- Two jobs on an air cylinder's rod: pass the clamping force from the rod's shoulder to the piston, and plug the air outlet near the end of the outward stroke.
- Datum: the piston's front face, distances forward.
- Rod: 10 mm up to the shoulder at 3 mm, 12 mm beyond.
- Piston: aluminium, with an O-ring seat 12.9 mm across at its mouth, which must be covered. Clamp force 7.5 kN.
- A rubber plate 1.5 mm thick with a 16.2 mm hole lies on the piston and must be kept there.
- Outlet seal: for a 15 mm plunger, free lip 14.3 mm. At the stroke's end the lip is 9.5 mm ahead of the piston, behind a mouth of 18.5 mm; a fixed bush starts at 30 mm.
- Braking length wanted: about 18 mm.
- 6,000 a year.

The seal needs a smooth round 15 mm surface and the clamp needs steel, so this is a turned part in free-cutting 11SMnPb30, zinc plated. Bore and plunger diameter come from one chucking and run true.

It is 29 mm long, which leaves 1 mm to the bush. The nose tapers to 13 mm over 2.5 mm, so it picks up a seal that has sunk in its groove. The lip closes 1.6 mm behind the tip, and 29 - 1.6 - 9.5 = 17.9 mm of braking remain.

A 3 mm floor with a 10.2 mm hole sits between the rod's shoulder and the piston. The foot is 16 mm across. Round the O-ring's seat it bears on 63 mm², so 7.5 kN presses the aluminium with 119 MPa. It also shuts the O-ring in.

The foot reaches through the rubber plate. Above it a flange, 17.6 mm across and 1 mm thick, overlaps the plate's hole and still passes the 18.5 mm mouth.

The model, in CadQuery:

```python
"""Cushion sleeve."""

import cadquery as cq

BUFFER_T = 1.5
SLEEVE_D, SLEEVE_L, SLEEVE_FLOOR, SLEEVE_HOLE_D, SLEEVE_NOSE_D, SLEEVE_NOSE_L = 15, 29, 3, 10.2, 13, 2.5  # the nose picks up a cushion seal that has sunk in its groove
FOOT_D, FLANGE_D, FLANGE_L = 16, 17.6, 1  # the foot bears on the piston through the buffer, and the flange keeps the buffer on
EDGE, CLAMP_EDGE = 0.3, 0.15  # broken edges of turned pieces, and of the faces that clamp the piston
ROD_D = 12


def plunger_outline():
    """Foot, flange, sealing diameter and nose, as (radius, z) from the piston's face."""
    return [(FOOT_D / 2 - CLAMP_EDGE, 0), (FOOT_D / 2, CLAMP_EDGE), (FOOT_D / 2, BUFFER_T), (FLANGE_D / 2, BUFFER_T), (FLANGE_D / 2, BUFFER_T + FLANGE_L),
            (SLEEVE_D / 2, BUFFER_T + FLANGE_L), (SLEEVE_D / 2, SLEEVE_L - SLEEVE_NOSE_L), (SLEEVE_NOSE_D / 2, SLEEVE_L)]


sleeve = (
    cq.Workplane("XZ")
    .polyline([(SLEEVE_HOLE_D / 2, 0), *plunger_outline(),
               (ROD_D / 2 + EDGE, SLEEVE_L), (ROD_D / 2, SLEEVE_L - EDGE), (ROD_D / 2, SLEEVE_FLOOR), (SLEEVE_HOLE_D / 2, SLEEVE_FLOOR)])
    .close()
    .revolve(360, (0, 0, 0), (0, 1, 0))
)

result = sleeve
```
